Melt water from a small refrigerator's cold fins collects in a plastic trough. This part leads it down through the insulated wall into a pan in the machine bay. Heights are measured down from the trough's floor, all on one vertical line.

1. Trough: hole 10.1 mm, floor 3 mm thick. Nothing may stand above its floor, or water stays behind.
2. Liner: hole 10 mm, about 26 mm down.
3. Bay's steel ceiling: hole 10.6 mm, 78 to 79.5 mm down.
4. Pan: rim 178.5 mm down. The outlet must stay open even when the pan is full to the brim.
5. It goes in from above, through the refrigerator's door, after the wall has been foamed. The trough is then set over its upper end and glued to it.
6. Always damp, now and then with spilt drinks; no load but its own weight.
7. Ten a year.

Three holes on one line and a way in from above call for a plain straight tube, with no flange or bend. The glue in the trough's hole carries its 40 g and seals the gap round it. It is cut from stock stainless tube, 10 mm outside with a 1 mm wall. The 8 mm bore passes slow drips and small crumbs.

Stainless steel stands damp and spilt drinks. It also conducts heat far less than copper, which matters for a tube that joins the cold room to the warm bay.

The length is 176 mm. With its upper end level with the trough's floor, all the water can run in. The lower end then stops 2.5 mm above the pan's rim, so a full pan can't close it.

The model, in CadQuery:

```python
"""Drain tube. Its lower end is at z = 0, and +z points up to the trough.
DRAIN_FOOT and GUTTER_Z are the heights of its two ends over the floor that the refrigerator stands on."""

import cadquery as cq

DRAIN_D = 10
DRAIN_WALL = 1
DRAIN_FOOT = 208
GUTTER_Z = 384

result = (
    cq.Workplane("XY")
    .circle(DRAIN_D / 2)
    .circle(DRAIN_D / 2 - DRAIN_WALL)
    .extrude(GUTTER_Z - DRAIN_FOOT)
)
```
